- Holds six 8 mm locking balls in a tool changer's robot half, guides the cam that drives them, and closes the air cylinder from below.
- Datum: z = 0 is the coupling face, positive toward the robot.
- Body: 46 mm cylinder, opening into a 70 H7 recess with its floor at z = 5, sealed there at 7 bar by a 1.5 mm O-ring of 51.5 mm bore. Lower air feed at 90°, radius 24.6. Dowels of 5 mm stand 3.5 mm out at 35° and 210°; M3 threads at 150° and 330°; all on radius 31.
- Six M4 countersunk screws pass on radius 30.5, every 60°.
- Piston: its 38 mm cup comes down to z = 11, its skirt to 6.8.
- Bush: 17.04 mm press seat, z = 7.9 to 10.2.
- Cam: 31.95 mm, drawn back to z = 7.8.
- Balls: every 60° from 0°, z = −5.4, captive, centres up to 20.2 mm out; each presses toward the tool with 550 N.
- Mating ring: 43 mm bore; free depth to z = −13.
- Two 4.52 mm pins, radius 31, at 90° and 285°, 3,700 N each.
- 600 a year.

Balls, cam and pins all bear on this piece, so it is 420 stainless at 55 HRC. It is turned, drilled and milled soft with stock on the fits, then hardened and ground.

A 5 mm flange fills the recess and forms the coupling face. Below it the boss is 42.9 mm across and 11.3 mm long, with a 32 mm bore for the cam. A 1.9 mm chamfer leads it into the ring.

Above the flange a 37.2 mm dome fits inside the piston's cup and houses the drawn-back cam. Its web, z = 7.9 to 10.2, holds the bush and closes the cylinder.

The ball holes are 8.1 mm and narrow at 14° near the outside. Each is drilled 7.5 mm from outside, then opened behind its lip with an undercutting mill. A ball stops with its centre at 20.2 mm and stands 2.75 mm out of the boss, so it can work but can't fall out.

A slot at 90° leads air from the feed to the piston. The pin holes go right through, so a worn pin can be driven out from behind.

The model, in CadQuery:

```python
"""Ball cage. Flange, hollow boss and the dome whose web closes the cylinder."""

import math
import cadquery as cq

EDGE, LEAD_IN, PILOT_LEAD = 0.2, 0.3, 0.6
SEAT_D = 70  # the body's H7 recess, which the flange fills
PILOT_D = SEAT_D - 0.04
MOUNT_R, MOUNT_ANGLES = 30.5, range(0, 360, 60)
HOLE_R = 31  # circle of pins, dowels and screws
CLEAR_D = {3: 3.4, 4: 4.5, 5: 5.5}
UNLOCK_ANGLE = 90  # the lower air feed, which unlocks
FEED_D = 1.5
SLOT_FROM = 21  # the slot leads on from the air feed to the piston
GROOVE_W = 2
GROOVE_DEPTH = 1.2
FACE_GROOVE_R = 26.3
FLANGE_T = 5
BOSS_D, BOSS_H, BOSS_CHAMFER, BOSS_BORE = 42.9, 11.3, 1.9, 32  # the boss's play in the ring lets the halves meet 1 degree askew
RELIEF_W, RELIEF_RAMP, RELIEF_DEPTH = 1.2, 0.6, 0.3  # grinding relief at the boss's root
MOUNT_D, MOUNT_SINK_D = 4.8, 9.4  # for the user's six ISO 10642 M4 x 35, which go into the robot's adapter
CAGE_SCREW_ANGLES, CAGE_SCREW_BORE = (150, 330), 5.8
CAGE_SCREW_M = 3
CAGE_SCREW_Z = 3.5
DOME_D, DOME_Z = 37.2, 10.2  # houses the drawn-back cam
WEB_Z, WEB_FILLET = 7.9, 0.5
BALL_D, BALL_Z, BALL_ANGLES = 8, -5.4, range(0, 360, 60)
BALL_OUT = 20.2  # a ball's centre when it lies against the lip of its hole
BALL_HOLE_D, LIP_ANGLE = 8.1, 14
LIP_FROM = BALL_OUT + (BALL_D / 2 / math.cos(math.radians(LIP_ANGLE)) - BALL_HOLE_D / 2) / math.tan(math.radians(LIP_ANGLE))
BUSH_D = 17
PIN_ANGLES = (90, 285)  # not opposite, so that the tool goes on one way only
PIN_D = 4.5
DOWEL_D = 5
DOWEL_L = 12
DOWEL_PLAY = 0.01
DOWEL_DEPTH = 8.5
DOWEL_SOCKET = DOWEL_L - DOWEL_DEPTH + 0.3  # ground into the flange's back
MASTER_DOWEL_ANGLES = (210, 35)
SIGHT_D = 4


def polar(radius, angle):
    return radius * math.cos(math.radians(angle)), radius * math.sin(math.radians(angle))


def from_above(radius, angles):
    """Places for holes that go down from the flange's back."""
    return [polar(radius, angle) for angle in angles]


def from_below(radius, angles):
    """Places for holes that go up from z = 0, on a workplane that faces down and so has its y reversed."""
    return [polar(radius, -angle) for angle in angles]


flange, boss, dome, bore, bush = PILOT_D / 2, BOSS_D / 2, DOME_D / 2, BOSS_BORE / 2, BUSH_D / 2
back = cq.Workplane("XY", origin=(0, 0, FLANGE_T))
front = cq.Workplane(cq.Plane((0, 0, 0), (1, 0, 0), (0, 0, -1)))

cage = (
    cq.Workplane("XZ")
    .polyline([
        (bore + LEAD_IN, -BOSS_H), (boss - BOSS_CHAMFER, -BOSS_H), (boss, BOSS_CHAMFER - BOSS_H),
        (boss, -RELIEF_W), (boss - RELIEF_DEPTH, RELIEF_RAMP - RELIEF_W), (boss - RELIEF_DEPTH, 0),
        (flange, 0), (flange, FLANGE_T - PILOT_LEAD), (flange - PILOT_LEAD, FLANGE_T),
        (dome, FLANGE_T), (dome, DOME_Z - PILOT_LEAD), (dome - PILOT_LEAD, DOME_Z),
        (bush + LEAD_IN, DOME_Z), (bush, DOME_Z - LEAD_IN), (bush, WEB_Z), (bore, WEB_Z), (bore, LEAD_IN - BOSS_H)])
    .close()
    .revolve(360, (0, 0, 0), (0, 1, 0))
    .edges("%CIRCLE")
    .filter(lambda edge: any(math.dist((edge.radius(), edge.Center().z), place) < 0.01
                             for place in ((bore, WEB_Z), (dome, FLANGE_T))))
    .fillet(WEB_FILLET)
)

# Each ball's hole narrows at its outer end, so the ball stays in
lip = boss + 1 - LIP_FROM
ball_hole = (
    cq.Workplane("XZ", origin=(0, 0, BALL_Z))
    .polyline([
        (bore - 2, 0), (bore - 2, BALL_HOLE_D / 2), (LIP_FROM, BALL_HOLE_D / 2),
        (boss + 1, BALL_HOLE_D / 2 - lip * math.tan(math.radians(LIP_ANGLE))), (boss + 1, 0)])
    .close()
    .revolve(360, (0, 0, 0), (1, 0, 0))
)
for angle in BALL_ANGLES:
    cage = cage.cut(ball_hole.rotate((0, 0, 0), (0, 0, 1), angle))

cage = (
    cage.copyWorkplane(front)
    .pushPoints(from_below(MOUNT_R, MOUNT_ANGLES))
    .cskHole(MOUNT_D, MOUNT_SINK_D, 90)
)
cage = (
    cage.copyWorkplane(front)
    .pushPoints(from_below(HOLE_R, CAGE_SCREW_ANGLES))
    .cboreHole(CLEAR_D[CAGE_SCREW_M], CAGE_SCREW_BORE, CAGE_SCREW_Z)
)
# The ground blind holes that take the dowels' free ends
cage = (
    cage.copyWorkplane(back)
    .pushPoints(from_above(HOLE_R, MASTER_DOWEL_ANGLES))
    .cskHole(DOWEL_D + DOWEL_PLAY, DOWEL_D + 2 * LEAD_IN, 90, depth=DOWEL_SOCKET)
)
cage = (
    cage.copyWorkplane(front)
    .pushPoints(from_below(HOLE_R, MASTER_DOWEL_ANGLES[:1]))
    .cskHole(SIGHT_D, SIGHT_D + 2 * EDGE, 90)
)
cage = (
    cage.copyWorkplane(front)
    .pushPoints(from_below(HOLE_R, PIN_ANGLES))
    .cskHole(PIN_D, PIN_D + 2 * EDGE, 90)
)
cage = (
    cage.copyWorkplane(back)
    .circle(FACE_GROOVE_R + GROOVE_W / 2)
    .circle(FACE_GROOVE_R - GROOVE_W / 2)
    .cutBlind(-GROOVE_DEPTH)
)
# Joins the air feed to the cylinder on one side and to the face O-ring's groove on the other
slot_to = FACE_GROOVE_R - GROOVE_W / 2
cage = (
    cage.copyWorkplane(back)
    .pushPoints([polar((SLOT_FROM + slot_to) / 2, UNLOCK_ANGLE)])
    .slot2D(slot_to - SLOT_FROM + FEED_D, FEED_D, UNLOCK_ANGLE)
    .cutBlind(-GROOVE_DEPTH)
)

result = cage
```
